This is the rear half of a ladybug's back, covering the base of an indoor service robot. Sizes are from the tower's axis and the floor. It meets the front half at the axis and sits inside a skirt whose inner faces lie 197 mm to each side and 248 mm behind; the skirt's top is at 114 mm, with 3.4 mm screw holes at 105.5 mm high, 25 and 220 mm back. M3 screws go through these and the hood's lip into threaded lugs, which are made apart and bonded behind the lip. Two columns stand 115 mm to either side, each with a 62 mm socket and posts that fill a 62.3 mm square. Leads rise 61 mm behind the axis, through a 26 mm hole in the shelf above. Parts underneath reach 141 mm, and shelf bearers start at 181 mm. It must come off with columns, shelf and leads in place. Five a year.

A domed shell this large, five times a year, suits vacuum forming: ABS with a 2.4 mm wall, over one simple form, then trimmed by router. The walls lean 1.5° so that the shell leaves the form.

The top is flat at 150 mm for 80 mm each side of the middle, falls on a 460 mm radius, and rolls into the sides at 36 mm. That clears the parts below and still leaves 31 mm under the bearers, enough to lift the lip from 100 mm to above the skirt and draw the hood out backward.

Everything that passes through it is therefore cut open toward the front edge: a 66 mm notch round each column, about 2 mm clear, and a 26 mm slot for the leads. The front edge stops 0.25 mm short of the axis, for a 0.5 mm seam. Four 3.4 mm holes in the lip match the skirt's.

CAD program (CadQuery, mm):

```python
"""Tail hood."""

from math import asin, cos, radians, sin, tan
import cadquery as cq

CLEAR = {2.2: 2.5, 3: 3.4, 4: 4.5, 5: 5.5}  # clearance holes
BASE_W = 398
TAIL_Y, TAIL_R = 250, 12
SKIRT_Z, SKIRT_T = 28, 2
SHOULDER_AT, SHOULDER_R = (161, 107), 36  # the hood rolls down into the sides
HOOD_Z, HOOD_FLAT, HOOD_CROWN, HOOD_EDGE, HOOD_T = 150, 80, 460, 5, 2.4
HOOD_LIP_Z, HOOD_DRAFT, HOOD_PLAY = 100, 1.5, 2  # the lip lies inside the skirt
HOOD_SEAM = 0.5
LUG, LUG_Y = (8, 24, 11), (-150, -25, 25, 220)  # behind the hood's lip, for its screws
LUG_Z = HOOD_LIP_Z + LUG[2] / 2
COLUMN_X = 115
SOCKET_D = 62
POST_D = 10
POWER_HOLE, POWER_Y = 26, 61


def base_plan(inset):
    """The tail of the base from above, so far inside the skirt's outer face."""
    x, front, tail = BASE_W / 2 - inset, -20, TAIL_Y - inset
    return (
        cq.Sketch()
        .polygon([(-x, front), (x, front), (x, tail), (-x, tail), (-x, front)])
        .vertices(">Y")
        .fillet(TAIL_R - inset)
    )


def crown(inset):
    """The ladybug's back, which runs on straight from the seam to the tail."""
    top, radius, reach = HOOD_Z - inset, HOOD_CROWN - inset, 200
    angle = asin(reach / radius)
    x, z = HOOD_FLAT + reach, top - radius + radius * cos(angle)
    mid_x = HOOD_FLAT + radius * sin(angle / 2)
    mid_z = top - radius + radius * cos(angle / 2)
    return (
        cq.Workplane("XZ", origin=(0, HOOD_SEAM / 2, 0))
        .moveTo(-x, SKIRT_Z)
        .lineTo(x, SKIRT_Z)
        .lineTo(x, z)
        .threePointArc((mid_x, mid_z), (HOOD_FLAT, top))
        .lineTo(-HOOD_FLAT, top)
        .threePointArc((-mid_x, mid_z), (-x, z))
        .close()
        .extrude(-(TAIL_Y + 10))
    )


def on_rim(edge):
    """The crown's outer edges at the sides and the tail."""
    c = edge.Center()
    return c.z > 125 and c.y > 1 and abs(abs(c.x) - HOOD_FLAT) > 1


def hood_body(inset, foot=HOOD_LIP_Z):
    """All that lies under the hood's skin, so far inside it, from the height foot up."""
    lean = tan(radians(HOOD_DRAFT))
    below = (HOOD_LIP_Z - foot) * lean
    body = (
        cq.Workplane("XY", origin=(0, 0, foot))
        .placeSketch(base_plan(SKIRT_T + inset - below))
        .extrude(HOOD_Z + 2 - foot, taper=HOOD_DRAFT)
        .intersect(crown(inset))
    )
    body = body.edges().filter(on_rim).fillet(HOOD_EDGE - inset)
    roll = (
        cq.Workplane("XZ")
        .moveTo(*SHOULDER_AT)
        .circle(SHOULDER_R - inset)
        .extrude(-(TAIL_Y + 10))
    )
    shoulder = (
        cq.Workplane("XZ")
        .moveTo(SHOULDER_AT[0] + 4, SHOULDER_AT[1])
        .rect(50, 50, centered=False)
        .extrude(-(TAIL_Y + 10))
        .cut(roll)
    )
    return body.cut(shoulder).cut(shoulder.mirror("YZ"))


def hood_notches():
    """Round the columns' sockets and posts, open to the seam; under the round shelf."""
    return (
        cq.Workplane("XY", origin=(0, 0, HOOD_Z))
        .pushPoints([(-COLUMN_X, 0), (COLUMN_X, 0)])
        .rect(SOCKET_D + 2 * HOOD_PLAY, SOCKET_D + 2 * HOOD_PLAY)
        .extrude(-20)
        .edges("|Z")
        .fillet(POST_D / 2 + HOOD_PLAY)
    )


def cable_notch(y, width):
    return (
        cq.Workplane("XY", origin=(0, 0, HOOD_Z))
        .center(0, y / 2)
        .slot2D(abs(y) + width, width, 90)
        .extrude(-20)
    )


screw_holes = (
    cq.Workplane("YZ")
    .pushPoints([(y, LUG_Z) for y in LUG_Y if y > 0])
    .circle(CLEAR[3] / 2)
    .extrude(BASE_W, both=True)
)

result = (
    hood_body(0)
    .cut(hood_body(HOOD_T, HOOD_LIP_Z - 1))
    .cut(hood_notches())
    .cut(cable_notch(POWER_Y, POWER_HOLE))
    .cut(screw_holes)
)
```
